- Turns a straight pull into rotation: the fingers hold a knob on its rear end, and a guide follows the rod and spins the pliers.
- Datum: the face on which the knob seats; forward is into the pliers.
- Guide: a moulded sleeve from 1 to 28 mm forward, shaped to suit the rod. A recess in its back is 7 mm wide and 1.5 mm deep. It is fitted over the rod's front end.
- Stroke 90 mm, at least 2.5 turns, clockwise as the user sees the pliers.
- Return spring: 8 mm bore, 1.8 to 8.4 N. It must spin the rod home.
- Front: a stop with an M4 hole, 10 mm deep, seats 118 mm forward.
- Knob: hub 8 mm thick with a 4 mm square hole, then a 0.8 mm washer and a 5 mm M4 nut. Nothing may stand more than 15.5 mm behind the datum.
- Pull: 445 N, also with the pliers held fast.
- 8,000 a year.

A lead of 30 mm gives three turns in the 90 mm stroke. The lead angle of 62° is steep enough for a light spring to drive the rod home.

Nine right-hand grooves share the load. They are hobbed like a helical pinion of module 0.5, in 6 mm 42CrMo4 bar that keeps its stock diameter. The hob runs out in a neck 6 mm long and 3.7 mm across, just under the grooves' root. This is the weak section in twist: 445 N × 30 / 2π is 2.1 Nm, or about 210 MPa of shear, which tempered alloy steel carries.

Behind the neck a 2 mm shoulder of full diameter seats the knob. It dips into the guide's recess at home. A 3.88 mm square carries the torque, with 0.12 mm of play so that the knob slips on.

Both ends are M4 with 3 mm thread reliefs, where the pull alone gives 63 MPa. The front thread passes between the guide's ribs.

CAD program (CadQuery, mm):

```python
"""Spiral rod. z = 0 is the front shoulder. The front stud passes between the guide's ribs."""

import cadquery as cq

WALL = 1
TUBE_END = 214.5
ROD_D, LEAD, STROKE, STARTS, MODULE = 6, 30, 90, 9, 0.5  # the spiral is hobbed like a helical pinion
GROOVE = [(0, 0.2), (0.15, 0.33), (0.5, 0.42), (1.05, 0.82)]  # height over the root, half width; the involute is drawn in straights
NECK_D, NECK_W, SHOULDER_L, RELIEF_W = 3.7, 6, 2, 1.5  # run-outs of the hob and of the threads
GUIDE_L = 27
THREAD = 4
THREAD_L = 8
SQUARE = 4
SQUARE_PLAY = 0.12
HUB_L = 8
ROOT_D = ROD_D - 4.5 * MODULE
GUIDE_X = TUBE_END - WALL - GUIDE_L
ROD_X = GUIDE_X - STROKE  # the rod's front shoulder
ROD_L = TUBE_END - ROD_X  # to its rear shoulder, which bears the knob
SPIRAL_L = ROD_L - SHOULDER_L - NECK_W


def turned(*outline):
    """A round piece from its (radius, z) outline."""
    return cq.Workplane("XZ").polyline(outline).close().revolve(360, (0, 0), (0, 1))


def spiral(length):
    """The grooved part of the rod, right-handed."""
    (h1, w1), (h2, w2) = GROOVE[-2:]
    flank = GROOVE[:-1] + [(2 * h2 - h1, 2 * w2 - w1)]  # the last straight runs on past the rod's surface
    groove = [(high, -half) for high, half in flank] + flank[::-1]
    section = (
        cq.Sketch()
        .circle(ROD_D / 2)
        .parray(ROOT_D / 2, 0, 360, STARTS)
        .polygon(groove + groove[:1], mode="s")
    )
    return cq.Workplane("XY").placeSketch(section).twistExtrude(length, 360 * length / LEAD)


def stud():
    """Outline of a threaded end of the rod, from its shoulder outward."""
    relief = THREAD / 2 - 0.5
    return [(relief, 0), (relief, RELIEF_W), (THREAD / 2, RELIEF_W), (THREAD / 2, THREAD_L - 0.5), (relief, THREAD_L)]


square, neck = HUB_L - RELIEF_W, SPIRAL_L + NECK_W
front_stud = turned((0, 0), *[(r, -z) for r, z in stud()], (0, -THREAD_L))
shoulder = turned(
    (0, SPIRAL_L), (NECK_D / 2, SPIRAL_L), (NECK_D / 2, neck), (ROD_D / 2, neck), (ROD_D / 2, ROD_L), (0, ROD_L)
)
knob_seat = (
    cq.Workplane("XY", origin=(0, 0, ROD_L))
    .rect(SQUARE - SQUARE_PLAY, SQUARE - SQUARE_PLAY)
    .extrude(square)
    .edges("|Z")
    .fillet(0.3)
)
rear_stud = turned((0, 0), *stud(), (0, THREAD_L)).translate((0, 0, ROD_L + square))

result = spiral(SPIRAL_L).union(front_stud).union(shoulder).union(knob_seat).union(rear_stud)
```
